- Upper fork of a universal joint, from which a robot's air cylinder swings.
- Datum: the axis of the joint's 8 mm pin.
- Above: a hub with a flat round seat, 30.1 mm in diameter and 2 mm deep. Its floor is 30 mm over the datum. A 7/16-20 bolt reaches 12.4 mm below that floor.
- Between the ears: a 14 mm cube on the pin, with 0.1 mm of play on each side.
- Bushes: two, 8 mm bore, 10 mm outside, 5.5 mm long with a 15 x 1 mm flange. The flanges face the cube.
- From below comes a second fork, turned by 90°. It reaches 6 mm above the datum and 14 mm out, and its floor is 15.5 mm below the datum. It tilts 40° each way.
- Load: 680 N upward, leaning up to 26°.
- 30 a year, wet at times.

A round seat and a central thread make this a turned part. It is turned to 30 mm from 6061 bar, and the gap and ears are milled afterwards. The bush seats are reamed in line, then it is anodised.

The gap is 14 + 2 x (1 + 0.1) = 16.2 mm. Its floor lies 15.5 mm above the pin, where the other fork's corner rises to 13.6 mm at 40°. The ears end 7 mm below the pin. At full tilt they come within 0.5 mm of the other fork's floor, so they can't be longer.

An ear 14 mm wide leaves 2 mm round its bush. When the spine leans, 298 N pushes along the pin and bends one ear to about 45 MPa at its root, which 6061-T6 bears. The thread runs right through to the gap, 14.5 mm, so the bolt can't bottom.

The part in OpenSCAD (millimetres):

```openscad
// Top yoke.

$fn = 96;

CROSS = 14;
CROSS_PLAY = 0.1;
LARGE_PIN = 8;
BUSH_WALL = 1;
BUSH_CHAMFER = 0.8;  // the seat's chamfer clears the flange's bend
FORK_GAP = CROSS + 2 * (CROSS_PLAY + BUSH_WALL);
YOKE_D = 28;
YOKE_L = 30;
THROAT = 15.5;
EAR_LAND = 1;
EAR_ROOT = 3;
WIDE_EAR = 14;
ROD_THREAD = 11.11;  // 7/16-20 UNF
eps = 0.01;

// A hole that something fits into, with its lead-in; it goes down from z = 0.
module seat(d, depth, mouth) {
    translate([0, 0, -depth])
        cylinder(d = d, h = depth + eps);
    translate([0, 0, -mouth])
        cylinder(r1 = d / 2, r2 = d / 2 + mouth + eps, h = mouth + eps);
}

// Seen along the pin: rounded about it, and running out into the hub at the throat.
module ear_outline(ear, throat) {
    tip = ear / 2 - EAR_LAND;
    offset(r = -EAR_ROOT) offset(delta = EAR_ROOT)
        offset(r = tip) offset(delta = -tip)
            polygon([
                [ear / 2, -ear / 2], [ear / 2, throat],
                [YOKE_D, throat], [YOKE_D, YOKE_L],
                [-YOKE_D, YOKE_L], [-YOKE_D, throat],
                [-ear / 2, throat], [-ear / 2, -ear / 2]
            ]);
}

// In both ears of a fork, along y; the bushes go in from the gap.
module bush_seats(pin) {
    for (s = [-1, 1])
        translate([0, s * FORK_GAP / 2, 0])
            rotate([s * 90, 0, 0])
                seat(pin + 2 * BUSH_WALL, FORK_GAP, BUSH_CHAMFER);
}

// The pin lies along y through the origin; the hub points up.
module yoke(d, length, throat, ear, pin, taper) {
    difference() {
        intersection() {
            rotate_extrude()
                polygon([
                    [0, -ear / 2], [d / 2, -ear / 2],
                    [d / 2, length - taper], [d / 2 - taper, length],
                    [0, length]
                ]);
            rotate([90, 0, 0])
                linear_extrude(2 * d, center = true)
                    ear_outline(ear, throat);
        }
        translate([-d, -FORK_GAP / 2, -ear])
            cube([2 * d, FORK_GAP, ear + throat]);
        translate([0, 0, throat - eps])
            cylinder(d = ROD_THREAD, h = length - throat + 2 * eps);
        bush_seats(pin);
    }
}

yoke(d = 30, length = YOKE_L, throat = THROAT, ear = WIDE_EAR, pin = LARGE_PIN, taper = 1);
```
